Inside the closed hull of a battery-driven vehicle, a voltage converter, a radio receiver and a controller board need a common carrier that can be fitted out on the bench and lowered in. It rests on two floor rails with M6 threads at (±230, ±60) mm from its centre. The converter, 0.48 kg, sits at (165, 0) with M4 fixings 124 apart fore and aft, on a foot 138 long. The receiver is at (−85, 0) with M4 fixings 64 apart. The board is centred at (25, 0), with M3 fixings on 106 × 62, and needs air beneath it. A battery's tray stands 113 mm ahead of the centre and the hull's ribs 142 behind. Expect constant shaking but little water. One per vehicle, 60 a year.

All three units are light and the rails already give four firm points, so a flat plate will do, with no folds. It is laser cut from 3.04 mm aluminium 5052 and left bare, as it lives indoors.

At 490 mm wide it reaches 15 mm past the rail screws. At 160 deep it takes the converter's 138 mm foot with 11 mm to spare at each end, and stays clear of battery and ribs. The heaviest unit stands only 65 mm from a rail, so it bends the plate little.

No one can hold a nut under the tray once it is in the hull, so its threads are pressed in. Holes of 5.4 take M4 clinch nuts for converter and receiver, and four of 4.2 take the standoffs that lift the board. The rail screws get 6.6 mm clearance holes.

The part in OpenSCAD (millimetres):

```openscad
// Control tray.

$fn = 96;

SKIN = 3.04;
CLEAR_M6 = 6.6;  // screw hole
CLINCH_HOLE = 5.4;  // M4
BOTH = [-1, 1];
FLOOR_RAIL_X = 230;
TRAY_W = 490;
CONTROL_TRAY_L = 160;
TRAY_CORNER_R = 6;
TRAY_SCREW_Y = 60;
CONTROL_PARTS = [
    [[165, 0], 124],  // Converter
    [[-85, 0], 64],   // Receiver
];
BOARD_AT = [25, 0];
BOARD_PITCH = [106, 62];
BOARD_HOLE = 4.2;  // for clinch standoffs

function corners(pitch, about = [0, 0]) =
    [for (i = BOTH, j = BOTH) about + [i * pitch[0] / 2, j * pitch[1] / 2]];

function feet(parts) =
    [for (part = parts, e = BOTH) part[0] + [0, e * part[1] / 2]];

TRAY_SCREWS = corners([2 * FLOOR_RAIL_X, 2 * TRAY_SCREW_Y]);

module holes(points, d) {
    for (p = points)
        translate(p) circle(d = d);
}

module control_tray() {
    linear_extrude(SKIN)
        difference() {
            offset(r = TRAY_CORNER_R)
                square([TRAY_W - 2 * TRAY_CORNER_R, CONTROL_TRAY_L - 2 * TRAY_CORNER_R], center = true);
            holes(TRAY_SCREWS, CLEAR_M6);
            holes(feet(CONTROL_PARTS), CLINCH_HOLE);
            holes(corners(BOARD_PITCH, BOARD_AT), BOARD_HOLE);
        }
}

control_tray();
```
